- Drives the door of a delivery robot, and slips when somebody forces the door.
- Mate: an acetal gear sector cut from a 144-tooth wheel, module 1, 20 degree pressure angle, 7 mm wide. The axes are 90 mm apart.
- Journal: blackened steel, 15.95 mm across. The pinion must turn on it when it slips.
- Friction rings: phenolic, 28 mm outside and 16.8 bore, one against each end face. Springs press them on with 260 N and follow the pinion's width. The radius at the foot of the journal's flange lies inside their bore.
- Slip: at 1.5 N m, for about a second at a time.
- No oil or grease may reach the rings.
- 3,000 a year, indoors.

With 90 mm between the axes and a mate of 72 mm pitch radius, 18 mm is left for the pinion: 36 teeth of module 1, a ratio of 4 to 1.

It must run dry on steel when it slips and dry against acetal teeth, so it is free-cutting brass. The 16 mm bore has 0.05 mm of play on the journal, and a 0.5 mm chamfer at each end.

At 8 mm wide it covers the 7 mm sector with 0.5 mm to spare on each side. The friction rings need flat faces out to 28 mm, and the tooth roots lie at 33.5, so both faces stay plain.

Slipping at 1.5 N m puts 83 N on a tooth, about 31 MPa at its root, low for brass.

The blank is turned and bored in one chucking, faced in a second, and hobbed on its bore, so the teeth run true to the journal.

The part in FreeCAD (millimetres):

```python
"""Pinion."""

import math
import FreeCAD as App
import Part
from FreeCAD import Vector

MODULE = 1
PINION_TEETH = 36
PINION_BACKLASH = 0.05
PINION_W = 8
PINION_BORE = 16
CLUTCH_EDGE = 0.5


def teeth(count, backlash, which):
    """Involute teeth of 20 degrees as a run of lines and arcs; tooth 0 points along +x."""
    pitch = MODULE * count / 2
    base, root, tip = pitch * math.cos(math.radians(20)), pitch - 1.25 * MODULE, pitch + MODULE

    def involute(r):
        return math.tan(math.acos(base / r)) - math.acos(base / r)

    def half(r):
        return (math.pi * MODULE / 2 - backlash) / (2 * pitch) + involute(pitch) - involute(max(r, base))

    def at(r, k, side):
        angle = 2 * math.pi * k / count + side * half(r)
        return Vector(r * math.cos(angle), r * math.sin(angle), 0)

    foot, edges = max(base, root), []
    for k in which:
        if foot > root:
            edges.append(Part.LineSegment(at(root, k, -1), at(foot, k, -1)).toShape())
        edges.append(Part.Arc(at(foot, k, -1), at(pitch, k, -1), at(tip, k, -1)).toShape())
        edges.append(Part.LineSegment(at(tip, k, -1), at(tip, k, 1)).toShape())
        edges.append(Part.Arc(at(tip, k, 1), at(pitch, k, 1), at(foot, k, 1)).toShape())
        if foot > root:
            edges.append(Part.LineSegment(at(foot, k, 1), at(root, k, 1)).toShape())
        edges.append(Part.LineSegment(at(root, k, 1), at(root, k + 1, -1)).toShape())
    return Part.Wire(edges)


pinion = Part.Face(teeth(PINION_TEETH, PINION_BACKLASH, range(PINION_TEETH))).extrude(Vector(0, 0, PINION_W))
pinion = pinion.cut(Part.makeCylinder(PINION_BORE / 2, PINION_W))
pinion = pinion.makeChamfer(CLUTCH_EDGE, [e for e in pinion.Edges if e.isClosed()])

result = pinion
Part.show(result)
```
